A floor robot's drive wheel needs a hub between its axle and its soft tyre. Pet hair winds itself round such axles, and the hub should keep it from the bearings.

Datum: wheel axis, z = 0 at the tyre's inboard face, z outboard.

1. Tyre: thermoplastic rubber, 70 outside, 16 wide.
2. Axle end: hexagon of 6.5 across flats from z 3 to 7, with a pilot hole for a 2.9 mm screw entered from inboard.
3. Axle bearing: face at z 7, inner ring 10.6 outside.
4. The bearings sit in a fixed collar from z 7 to the gear case at z 17. Its draft of 1° takes it from 20 mm in diameter at the case to 19.65 at z 7.
5. Chassis wall at z −2.5.
6. Torque up to 0.6 N m, load up to 38 N.
7. Volume: 120,000 a year, two per robot.

ABS takes a well-bonded TPE tyre, so the hub is moulded first and the tyre then moulded over it.

The rim is 60 across, which leaves 5 mm of rubber. It stops 0.8 short of each tyre face, so the rubber can lap over both edges and can't peel off sideways. Rim and web are about 2 mm thick, and six ribs join the rim to the middle.

Hair has to be stopped before the bearings. A ring of 21 mm bore runs over the fixed collar with about 0.7 mm of gap, the draft of both included, from the web to z 13. Hair would have to pass that long, narrow gap.

A hexagonal socket, 0.12 wider than the axle's end, takes the torque. The screw pulls the socket's floor against the end of the axle. The boss round it ends at z 6.8, so it stays 0.2 clear of the bearing and doesn't clamp it.

The part in CadQuery (millimetres):

```python
"""Wheel hub."""

import math
import cadquery as cq

DRAFT = 0.6
BIG = {"boss": 6.5, "pilot": 2.4, "hole": 3.2}  # for thread-forming screws 2.9
BEARING = (8, 16, 5)  # 688: bore, outside, width
HEX, HEX_L, END_PLAY = 6.5, 4, 0.2
TYRE_W = 16
TYRE_X = 107
HUB_D = 60
TYRE_LIP = 0.8
ARM_X = 124
COLLAR_D = 20
COLLAR_L = 10


def up(z):
    return cq.Workplane("XY", origin=(0, 0, z))


def down(z):
    return cq.Workplane(cq.Plane(origin=(0, 0, z), xDir=(1, 0, 0), normal=(0, 0, -1)))


def hub_skin():
    return up(TYRE_LIP).circle(HUB_D / 2).extrude(TYRE_W - 2 * TYRE_LIP, taper=DRAFT)


seat = ARM_X - COLLAR_L - TYRE_X

recess = down(TYRE_W - TYRE_LIP).circle((HUB_D - 4.2) / 2).extrude(TYRE_W - TYRE_LIP - 3.5, taper=DRAFT)
back_recess = up(TYRE_LIP).circle((HUB_D - 4.2) / 2).extrude(1.5 - TYRE_LIP)

# labyrinth against hair
labyrinth = (
    up(3.3)
    .circle((COLLAR_D + 4.4) / 2)
    .extrude(TYRE_W - 3 - 3.3, taper=DRAFT)
    .cut(up(3.3).circle((COLLAR_D + 1) / 2).extrude(TYRE_W - 3 - 3.3, taper=-DRAFT))
)

rib_start, rib_end = COLLAR_D / 2 + 1.4, HUB_D / 2 - 1.4
ribs = (
    up(3.3)
    .polarArray((rib_start + rib_end) / 2, 0, 360, 6)
    .rect(rib_end - rib_start, 1.3)
    .extrude(TYRE_W - 6 - 3.3, taper=DRAFT)
)

# its screw clamps it on the axle's end, clear of the bearing
boss = up(3.3).circle((BEARING[0] + 2.6) / 2).extrude(seat - END_PLAY - 3.3, taper=DRAFT)
socket = down(seat).polygon(6, (HEX + 0.12) / math.cos(math.radians(30))).extrude(HEX_L, taper=DRAFT)
screw_hole = up(1.5).circle(BIG["hole"] / 2).extrude(seat - HEX_L - 1.5)

result = (
    hub_skin()
    .cut(recess)
    .cut(back_recess)
    .union(labyrinth)
    .union(ribs)
    .union(boss)
    .cut(socket)
    .cut(screw_hole)
)
```
